- Wetted end of a reagent pump's piston. It seals on a polished glass bore, 11.3 mm across, and keeps the O-ring behind it dry.
- Datum: the pump's floor, on which this part lands.
- Piston: its end is 1.5 mm up and 9.45 mm across. A groove at 3 to 5 mm, with a 7.1 mm root, carries a 7 × 1.5 mm O-ring, to be squeezed by a fifth. A collar, 10.15 mm across, runs from 7.3 to 12.35 mm; above it is a 9.45 mm neck up to 15.35 mm.
- The ring is on the piston first, 10.1 mm across; this part is pushed over it and must stay on.
- Stroke 50 mm, always inside the straight bore. It must hold 2 bar. Drag should stay near 10 N, and suction adds up to 10 N.
- A hand can press the piston onto the floor with 100 N.
- Aqueous reagents of pH 4 to 11, ethanol; 15 to 40 °C, and steam at 121 °C outside the glass.
- 10,000 a year.

PTFE slides on glass with little drag and resists these reagents, but it creeps and would lose its fit. So it is only a thin cup here, and the O-ring inside supplies the spring.

Only one land touches, 1 mm wide and 11.36 mm across, directly over the ring. The rest is 11.2 mm and runs clear. The ring's seat is 9.5 mm in bore, which gives the fifth of squeeze.

Four fingers with 0.35 mm barbs catch behind the piston's collar. In the bore they have only 0.05 mm to spread, so they cannot let go. Drag and suction, 20 N together, put about 2.7 MPa on the barbs. The slits stop at 6.5 mm, above ring and land, so no liquid reaches them.

The mouth is 10.6 mm, wider than the fitted ring. One 20° ramp leads the ring through the barbs and a second squeezes it into its seat.

PTFE cannot be injection moulded, so the cup is turned from bar and the slits are milled. The 1.5 mm face takes the 100 N at under 2 MPa.

The model, in CadQuery:

```python
"""Piston jacket. A thin PTFE cup; the O-ring inside it keeps its land on the glass and stays dry. Four barbed fingers hold it, and the glass keeps them shut.
One ramp leads the ring through the barbs, which are no narrower than its seat; it passes the slits' roots free, and a second ramp squeezes it."""

from math import cos, radians, sin, tan
import cadquery as cq

PISTON_FIT = 0.06
BORE = 11.3
CORE_D = 9.5
RING_AT = 4
JACKET_D, JACKET_H, JACKET_FACE, LAND_W = 11.2, 15, 1.5, 1
JACKET_BARB = 0.35
BARB_Z = 12.4
SLIT_W = 2
SLIT_H = 8.5
JACKET_MOUTH, FINGER_BORE, RAMP_Z, RAMP_ANGLE, RAMP_R = 10.6, 10.2, 6.3, 20, 1  # lead-ins for the O-ring, to ISO 3601-2


def polar(r, angle):
    return r * cos(radians(angle)), r * sin(radians(angle))


def jacket_edge(profile):
    """The jacket's outside from its face upward: a tapered nose, and one sealing land with ramps."""
    r, land, low, high = JACKET_D / 2, (BORE + PISTON_FIT) / 2, RING_AT - LAND_W / 2, RING_AT + LAND_W / 2
    return (
        profile.lineTo(r - 0.6, 0)
        .lineTo(r, 1)
        .lineTo(r, low - 0.5)
        .lineTo(land, low)
        .lineTo(land, high)
        .lineTo(r, high + 0.5)
        .lineTo(r, JACKET_H)
    )


def ramp(profile, mouth, bore, z):
    """An O-ring's lead-in: a cone from its mouth at z, and the round that blends it into the bore."""
    centre, foot = bore / 2 + RAMP_R, z - (mouth - bore) / 2 / tan(radians(RAMP_ANGLE)) - RAMP_R * tan(radians(RAMP_ANGLE / 2))
    (x, y), (half_x, half_y) = polar(RAMP_R, RAMP_ANGLE), polar(RAMP_R, RAMP_ANGLE / 2)
    return (
        profile.lineTo(mouth / 2, z)
        .lineTo(centre - x, foot + y)
        .threePointArc((centre - half_x, foot + half_y), (bore / 2, foot))
    )


barb = FINGER_BORE - 2 * JACKET_BARB
profile = jacket_edge(cq.Workplane("XZ"))
profile = ramp(profile, JACKET_MOUTH, barb, JACKET_H)
profile = profile.lineTo(barb / 2, BARB_Z).lineTo(FINGER_BORE / 2, BARB_Z)
profile = ramp(profile, FINGER_BORE, CORE_D, RAMP_Z)
profile = profile.lineTo(CORE_D / 2, JACKET_FACE).lineTo(0, JACKET_FACE).close()

slit = cq.Workplane("XY", origin=(0, 0, JACKET_H - SLIT_H)).box(2 * BORE, SLIT_W, SLIT_H, centered=(True, True, False))
jacket = (
    profile.revolve(360, (0, 0, 0), (0, 1, 0))
    .cut(slit)
    .cut(slit.rotate((0, 0, 0), (0, 0, 1), 90))
)

result = jacket
```
